- Holds a swinging camera on a roll spindle. Datum: where the roll and swing axes cross.
- Camera: a drum 86 mm across and 60 mm wide, with a 76 mm lamp ring starting 35 mm ahead. It swings 95° each way.
- Trunnions: 12 mm, in 12 × 21 × 5 bearings whose outer faces are 39.5 mm from the middle, each with a turning seal.
- Spindle flange: 42 × 4 mm, flush with the back face 90 mm astern, four M3 on a 24 mm square.
- To be housed dry: a gearmotor 16 mm across and 47 mm long, module 0.8 gears of 17, 45 and 45 teeth, and a 34 × 38 mm board.
- Gearmotor's carrier: a disc 36 × 3 mm, its inner face 32 mm from the middle, on two M3 29.6 mm apart. The middle gear turns on a 4 mm dowel; a 3 mm stop pin stands in the camera's gear, 13.5 mm from the swing axis.
- Fill valve for nitrogen at 1 bar: M8 × 1, from below, its 9 mm high head sunk.
- 10 m of water; a 170 N knock 63 mm ahead.
- 150 a year.

Seals, bearings and gears must stay in line across a gap, so the fork is one block of 6061, milled in five set-ups with the throat last. The gap is 61 mm, half a millimetre a side beyond the drum, and the throat lies 45 mm back, 2 mm clear of it. The arms taper to round ends of 31 mm radius, because at 95° the lamp ring's back passes less than 2 mm above them.

The gearmotor lies across the base in a 24 mm bore. From there the gears run forward in a 5 mm deep pocket in one cheek, with centres 60.8 and 36 mm behind the swing axis. The other cheek takes the board. Each pocket has an O-ring groove and seven M3 threads for a cover.

An upward or downward knock gives 170 × 108 = 18.4 N m at the throat, under 5 MPa even where the board's recess thins one arm to 5.5 mm. Sideways, that arm would see about 23 MPa if it took the knock alone. A curved slot round one trunnion takes a stop pin.

CAD program (CadQuery, mm):

```python
"""Fork."""

import math
import cadquery as cq

LEFT, RIGHT = SIDES = (-1, 1)
DOWN = (0, 0, -1)
ASTERN = (1, 0, 0)
PITCH = {2: 0.4, 2.5: 0.45, 3: 0.5, 4: 0.7, 5: 0.8, 6: 1, 8: 1.25}
TIGHT = 0.015
GROOVES = {1.5: (2.1, 1.15), 2: (2.7, 1.5)}  # cord: width and depth of its groove
X_GROOVE = (2, 1.55)
HEAD_M = 0.8
PINION_Z = 17
SWING_Z = 45
SWING = 95
FORK_BACK = 90
FORK_THROAT = 45
FORK_R = 31
FORK_Z = 32.5
FORK_IN = 30.5
FORK_Y = 44.5
CHEEK_FLOOR, CHEEK_ROOM, CHEEK_SEAL, CHEEK_SCREW_R, CARRIER = 39.5, 20, 22.3, 26.8, (36, 3, 32)
SWING_IDLER_X = HEAD_M * SWING_Z
SWING_MOTOR_X = SWING_IDLER_X + HEAD_M * (SWING_Z + PINION_Z) / 2
CHEEK_SCREWS = [(-CHEEK_SCREW_R, 0)] + [(x, s * CHEEK_SCREW_R) for s in SIDES for x in (0, 42, 84)]
FORK_ROOM, CARRIER_SCREWS, SPINDLE_FLANGE, SPINDLE_HOLES, SWING_STOP_R, FORK_VALVE, VALVE_SUNK = (64, 24), 29.6, (42, 4), 24, 13.5, (64, -22), 11.5
SWING_SEAL_Y = 32.3
FORK_BOARD_X = 33
FORK_BOARD_Y = 37.5
FORK_BOARD_HOLES = 29
FORK_BOARD_ROOM = (13, 58, 36)


def spot(x, y, z, way):
    """A place whose z axis points along way."""
    return cq.Location(cq.Plane((x, y, z), (0, 1, 0) if way[0] else (1, 0, 0), way))


def flank(side, x, y, z):
    """A place y from the middle on one side, its z axis pointing outward."""
    return spot(x, side * y, z, (0, side, 0))


def corners(a, b):
    return [(i * a / 2, j * b / 2) for i in SIDES for j in SIDES]


def turned(*points):
    """A round piece from its half section in (radius, z)."""
    return cq.Workplane("XZ").polyline(points).close().revolve(360, (0, 0), (0, 1))


def cut(body, places, cutter):
    for place in places:
        body = body.cut(cq.Workplane(obj=cutter.val().moved(place)))
    return body


def drill_point(d):
    return d / 2 / math.tan(math.radians(70))


def tapped(size, depth):
    """Blind thread, drilled two pitches deeper."""
    pitch = PITCH[size]
    core, drilled = (size - pitch) / 2, depth + 2 * pitch
    return turned((0, 0), (size / 2, 0), (size / 2, -depth), (core, -depth), (core, -drilled), (0, -drilled - drill_point(2 * core)))


def plain(d, depth, lead=0.0):
    """Flat-bottomed or through hole with a lead-in."""
    return turned((0, 0), (d / 2 + lead, 0), *([(d / 2, -lead)] if lead else []), (d / 2, -depth), (0, -depth))


def dowelled(d, depth):
    """Reamed blind hole with a lead-in."""
    core = d / 2 - 0.1
    return turned((0, 0), (d / 2 + 0.3, 0), (d / 2, -0.3), (d / 2, -depth), (core, -depth), (core, -depth - 0.6), (0, -depth - 0.6 - drill_point(2 * core)))


def stepped(*steps, lead=0.4):
    """Bores (diameter, depth) one below the other, the first with a lead-in."""
    points, top = [(0, 0), (steps[0][0] / 2 + lead, 0)], lead
    for d, depth in steps:
        points += [(d / 2, -top), (d / 2, -depth)]
        top = depth
    return turned(*points, (0, -top))


def circle(radius):
    return cq.Workplane("XY").circle(radius)


def seal_groove(line, radius, cord):
    """The groove under an O-ring's centre line, which lies in z = 0."""
    width, depth = GROOVES[cord]
    return line(radius + width / 2).extrude(-depth).cut(line(radius - width / 2).extrude(-depth))


def x_groove(shaft):
    """The groove for an X-ring round that shaft, about z = 0."""
    width, depth = X_GROOVE
    return cq.Workplane("XY").cylinder(width, shaft / 2 + depth)


def cheek_line(radius):
    return cq.Workplane("XY").center(SWING_MOTOR_X / 2, 0).slot2D(SWING_MOTOR_X + 2 * radius, 2 * radius)


def fork_side():
    """The arms taper from a crease at the throat to their round ends."""
    turn = math.atan2(FORK_Z, FORK_THROAT) + math.acos(FORK_R / math.hypot(FORK_THROAT, FORK_Z))
    edge = [(FORK_R * math.cos(turn), FORK_R * math.sin(turn)), (FORK_THROAT, FORK_Z), (FORK_BACK, FORK_Z)]
    return (
        cq.Workplane("XZ")
        .moveTo(*edge[0])
        .lineTo(*edge[1])
        .lineTo(*edge[2])
        .lineTo(FORK_BACK, -FORK_Z)
        .lineTo(FORK_THROAT, -FORK_Z)
        .lineTo(edge[0][0], -edge[0][1])
        .threePointArc((-FORK_R, 0), edge[0])
        .close()
    )


def fork_board_room(posts, depth):
    """The recess for the fork board in the left cheek, with or without the two posts that stand out from its walls."""
    front, rear, _ = FORK_BOARD_ROOM
    room = (
        cq.Workplane("XY")
        .center((front + rear) / 2, 0)
        .rect(rear - front, 2 * CHEEK_ROOM)
        .extrude(-depth)
        .edges("|Z")
        .fillet(3.2)
    )
    if posts:
        room = room.cut(
            cq.Workplane("XY")
            .pushPoints([(FORK_BOARD_X, s * (FORK_BOARD_HOLES / 2 + 4)) for s in SIDES])
            .slot2D(8 + 6, 6, 90)
            .extrude(-depth)
        )
        room = (
            room.edges("|Z")
            .filter(lambda e: abs(e.Center().x - FORK_BOARD_X) < 4 and abs(e.Center().y) > CHEEK_ROOM - 0.01)
            .fillet(3.2)
        )
    return room


def stop_slot(width, depth):
    """The stop pin's slot, an arc with round ends about the swing axis."""
    r, w = SWING_STOP_R, width / 2
    end = math.radians(179 - SWING)
    c, s = math.cos(end), math.sin(end)
    return (
        cq.Workplane("XY")
        .moveTo((r + w) * c, (r + w) * s)
        .threePointArc((-r - w, 0), ((r + w) * c, -(r + w) * s))
        .threePointArc((r * c + w * s, -r * s + w * c), ((r - w) * c, -(r - w) * s))
        .threePointArc((-r + w, 0), ((r - w) * c, (r - w) * s))
        .threePointArc((r * c + w * s, r * s - w * c), ((r + w) * c, (r + w) * s))
        .close()
        .extrude(-depth)
    )


cheeks = [flank(s, 0, FORK_Y, 0) for s in SIDES]
carrier_d, _, carrier_y = CARRIER

fork = fork_side().extrude(FORK_Y, both=True).edges("|Y").edges(">X").fillet(2)
fork = fork.cut(
    cq.Workplane("XY")
    .box(FORK_R + FORK_THROAT, 2 * FORK_IN, 2 * FORK_Z)
    .translate(((FORK_THROAT - FORK_R) / 2, 0, 0))
)
fork = cut(fork, cheeks, cheek_line(CHEEK_ROOM).extrude(CHEEK_FLOOR - FORK_Y))
fork = cut(fork, cheeks, seal_groove(cheek_line, CHEEK_SEAL, 1.5))
fork = cut(fork, [flank(s, x, FORK_Y, z) for s in SIDES for x, z in CHEEK_SCREWS], tapped(3, 6))
fork = cut(fork, [flank(s, 0, CHEEK_FLOOR, 0) for s in SIDES], stepped((21 - TIGHT, 5), (18, 5.3), (12.2, 10)))  # 6801 seats
fork = cut(fork, [flank(s, 0, SWING_SEAL_Y, 0) for s in SIDES], x_groove(12))
for posts, floor in ((False, FORK_BOARD_Y), (True, FORK_BOARD_ROOM[2])):
    fork = cut(fork, cheeks[:1], fork_board_room(posts, FORK_Y - floor))
fork = cut(fork, [flank(LEFT, FORK_BOARD_X, FORK_BOARD_Y, s * FORK_BOARD_HOLES / 2) for s in SIDES], tapped(2.5, 4.2))
fork = cut(fork, [flank(RIGHT, SWING_MOTOR_X, CHEEK_FLOOR, 0)], plain(carrier_d, CHEEK_FLOOR - carrier_y, 0.4))
fork = cut(fork, [flank(LEFT, FORK_ROOM[0], FORK_Y, 0)], plain(FORK_ROOM[1], 2 * FORK_Y))
fork = cut(fork, [flank(RIGHT, SWING_MOTOR_X, carrier_y, s * CARRIER_SCREWS / 2) for s in SIDES], tapped(3, 6))
fork = cut(fork, [flank(RIGHT, SWING_IDLER_X, CHEEK_FLOOR, 0)], dowelled(4, 5.5))
fork = cut(fork, [flank(RIGHT, 0, CHEEK_FLOOR, 0)], stop_slot(3.2, 2.5))  # the stop pin's slot ends the swing
seat = FORK_BACK - SPINDLE_FLANGE[1]
fork = cut(fork, [spot(FORK_BACK, 0, 0, ASTERN)], stepped(SPINDLE_FLANGE, (10, FORK_BACK - FORK_ROOM[0])))
fork = cut(fork, [spot(seat, 0, 0, ASTERN)], seal_groove(circle, 17.5 / 2, 1.5))
fork = cut(fork, [spot(seat, y, z, ASTERN) for y, z in corners(SPINDLE_HOLES, SPINDLE_HOLES)], tapped(3, 7))
fork = cut(fork, [spot(*FORK_VALVE, -FORK_Z, DOWN)], stepped((17, VALVE_SUNK), (8, FORK_Z)))  # M8 x 1

result = fork
```
